A hand shear's arm turns in a round boss that passes through the web of a rolled steel channel. The web is only 9.5 mm thick. This part reinforces it there, on the front.

Measured from the pivot axis, the channel's left end is 51 mm away, the underside of its top flange is 51.5 mm up, and the inside of its bottom flange is 75.5 mm down. The flanges reach 50.8 mm forward of the web. The boss is 50 mm in diameter and runs on through to the front. Boss and channel are weldable mild steel.

At the end of a hard stroke the boss is pushed sideways with 8.3 kN. Cutting also tries to tip it with about 100 N m. Quantity: 1,000 a year, for dry workshops.

The boss needs a longer grip than 9.5 mm of web can give, above all against tipping. A 12.7 mm plate brings the total to 22.2 mm. I use S235 flat, because it is welded to both web and boss.

The pad is 96 mm long and 82.55 mm high. Its left edge lines up with the channel's end, and its top butts under the flange. Welding it there as well carries the boss's load straight into the flange.

A rolled channel of this size has a root radius of roughly 10 to 12 mm between web and flange. A square top rear edge would run into it and hold the pad that far off the web, or that far below the flange. So that edge has a 12 mm chamfer at 45 degrees along its full length. This leaves 0.7 mm of the top to butt under the flange, and the front edge free for the weld.

The bar is sawn to length, the chamfer is milled along its edge, and one hole is milled, 50.3 mm in diameter, which gives the boss 0.15 mm clearance all round for assembly before welding. The hole sits 51 mm from the left edge and 31 mm from the bottom. That leaves about 6 mm of metal below it, the pad's narrowest place, and at least 19 mm to its left and right. The chamfer leaves 14 mm above the hole at the rear face, still well over the 6 mm below it.

CAD program (build123d, mm):

```python
"""Pivot pad. The origin is its lower left corner, not the pivot axis: x runs right, y up, and z forward from the web.

STAND_H (the channel's underside), PIVOT_Z and PAD_Z are heights above the floor.
"""

from build123d import *

STAND_H = 600
BED_H = 146.05
BED_WALL = 9.525
PIVOT_X, PIVOT_Z = 51, 685
PAD_L, PAD_H, PAD_T = 96, 82.55, 12.7
PAD_Z = STAND_H + BED_H - BED_WALL - PAD_H  # it butts under the top flange, and is welded to it
ROOT_CHAMFER = 12  # clears the channel's root radius, roughly 10 to 12
BOSS_HOLE = 50.3

with BuildPart() as pad:
    Box(PAD_L, PAD_H, PAD_T, align=Align.MIN)
    top_edges = pad.edges().filter_by(Axis.X).group_by(Axis.Y)[-1]
    chamfer(top_edges.sort_by(Axis.Z)[0], ROOT_CHAMFER)  # the rear one
    with Locations((PIVOT_X, PIVOT_Z - PAD_Z)):
        Hole(BOSS_HOLE / 2)

result = pad.part
```
